This is the small cross piece inside a model truck's driveshaft joint. Four joints a truck make 80,000 a year.

Take the joint's centre as datum. A steel ball of 7 mm diameter has a 3.5 mm hole straight through its centre, square to the shaft, and your piece turns in that hole. The ball runs inside a cup of 7.4 mm bore. A hardened 2 mm pin is held in the cup's walls and crosses the centre at right angles to the ball's hole. It must pass through your piece and drive it. A slot in the ball, 2.5 mm wide, cuts across the middle of the hole and leaves the pin free to swing 30 degrees either way.

The joint carries up to 1.6 N m, in both directions, with grease and some grit. Nothing may stick out of the ball. The pin is pushed in last, by hand.

The piece is a plain cylinder with one cross hole. I make it 3.38 mm thick, which leaves 0.12 mm of play in the ball's hole for grease and free turning.

It should be as long as the ball allows, because length spreads the torque. At 5.8 mm its end corners lie 3.36 mm from the centre, inside the ball's 3.5 mm radius. The slot takes away the hole's wall over the middle 2.5 mm, so only the rest bears. With the load growing evenly from the middle to the ends, the peak pressure is 6 x 1,600 x 5.8 / (5.8³ - 2.5³) / 3.38, about 92 MPa.

The cross hole is 2.1 mm, so the pin slides in by hand. It leaves 0.64 mm of wall on either side, which calls for a strong steel: 42CrMo4, hardened.

I crop it from wire and drill it while it is soft. After hardening, the outside is ground, since it is the bearing surface.

The part in FreeCAD (millimetres):

```python
"""Barrel."""

import FreeCAD as App
import Part
from FreeCAD import Vector

PIN = 2
BARREL = 3.5
BARREL_LENGTH = 5.8
BARREL_PLAY = 0.12

barrel = Part.makeCylinder((BARREL - BARREL_PLAY) / 2, BARREL_LENGTH, Vector(0, 0, -BARREL_LENGTH / 2))
pin_hole = Part.makeCylinder((PIN + 0.1) / 2, 6, Vector(0, -3, 0), Vector(0, 1, 0))

result = barrel.cut(pin_hole)
Part.show(result)
```
